- Job: clamp one meter wire, up to 4 mm², against a fixed contact strip as a screw is turned.
- Datum: screw axis, and the height at which the wire lies with the clamp open; mm.
- Strip: 3.8 wide, 1.5 thick, underside 4.0 up. It passes right through the part.
- Screw: M3 x 8, vertical. Its end stays on top of the strip, so the part must climb the thread by 4.0. At 0.5 N·m it pulls 830 N.
- Guide pocket: 6.4 along the wire, 7.0 across. On the wire's side there is a further slot, 3.2 to 4.7 from the axis and 4.8 deep.
- The entry's sill is 0.55 below the datum. No wire may slip in underneath, even with the clamp fully closed.
- Damp air to 60 °C.
- 240,000 a year.

The strip and the wire both pass through, so the part is a closed loop. At this volume it is folded from 1 mm DC01 strip on a multi-slide, then case hardened and zinc plated against damp.

A folded loop has to be closed somewhere. Here its two ends overlap as the roof and are tapped together, so the screw itself ties them and no weld is needed. Two leaves give 2 mm of thread, four pitches: 830 / (π × 2.5 × 2) = 53 MPa in shear. One leaf would give only two pitches and see 106 MPa.

Outside it is 6.6 mm wide and 6 mm long, a sliding fit in the pocket. Inside, 4.6 mm clears the strip, and the lower leaf starts 6 mm up, half a millimetre above it.

A tongue bent down from the floor reaches 4.6 mm below the floor's top. With the cage raised by 4 mm it still ends just below the sill, so it shuts the gap.

The model, in FreeCAD:

```python
"""Cage. A rising cage, folded from strip. Its two ends overlap as the roof and are tapped as one, so that the screw ties them."""

import FreeCAD as App
import Part
from FreeCAD import Vector

PLAY, FIT = 0.1, 0.25
STRIP_T = 1.5
STRIP_Z = 66.9
CAGE_W, CAGE_L, CAGE_Z = 6.6, 6, 62.9  # STRIP_Z and CAGE_Z are heights above the product's base; the wire lies at CAGE_Z, which is the model's zero
CAGE_T, CAGE_R = 1, 0.5  # thick enough to be tapped
CAGE_H = STRIP_Z + STRIP_T + CAGE_R - CAGE_Z
CAGE_TOP = CAGE_H + 2 * CAGE_T + PLAY
LEAF_END = CAGE_W / 2 - CAGE_T - FIT
GUARD_W, GUARD_H = CAGE_W - 2 * (CAGE_T + CAGE_R), 4.6  # it still reaches the sill when the cage is right up
M3 = 3

wall, floor, bend = (CAGE_W - CAGE_T) / 2, -CAGE_T / 2, CAGE_R + CAGE_T / 2
lower, upper, front = CAGE_H + CAGE_T / 2, CAGE_TOP - CAGE_T / 2, -CAGE_L / 2 - bend


def folded(points):
    """Face of a strip whose middle follows the points, with square bends that all turn the same way."""
    ways = [(b - a).normalize() for a, b in zip(points, points[1:])]
    sides, starts, ends = [], [], []
    for r in (CAGE_R, CAGE_R + CAGE_T):  # inside, outside
        edges = []
        at = points[0] + ways[1] * (bend - r)
        starts.append(at)
        for corner, u, v in zip(points[1:], ways, ways[1:]):
            centre = corner + (v - u) * bend
            a, b = centre - v * r, centre + u * r
            middle = centre + (u - v).normalize() * r
            edges.append(Part.LineSegment(at, a).toShape())
            edges.append(Part.Arc(a, middle, b).toShape())
            at = b
        ends.append(points[-1] - ways[-2] * (bend - r))
        edges.append(Part.LineSegment(at, ends[-1]).toShape())
        sides.append(edges)
    inside, outside = sides
    start, end = Part.LineSegment(*starts).toShape(), Part.LineSegment(*ends).toShape()
    return Part.Face(Part.Wire(inside + [end] + outside[::-1] + [start]))


path = [(LEAF_END, lower), (-wall, lower), (-wall, floor), (wall, floor), (wall, upper), (-wall, upper)]
cage = folded([Vector(x, -CAGE_L / 2, z) for x, z in path]).extrude(Vector(0, CAGE_L, 0))

# the guard shuts the entry under the raised cage
path = [(0, floor), (front, floor), (front, -GUARD_H)]
guard = folded([Vector(-GUARD_W / 2, y, z) for y, z in path]).extrude(Vector(GUARD_W, 0, 0))
cage = cage.fuse(guard).removeSplitter()

cage = cage.cut(Part.makeCylinder(M3 / 2, CAGE_TOP - CAGE_H, Vector(0, 0, CAGE_H)))

result = cage
Part.show(result)
```
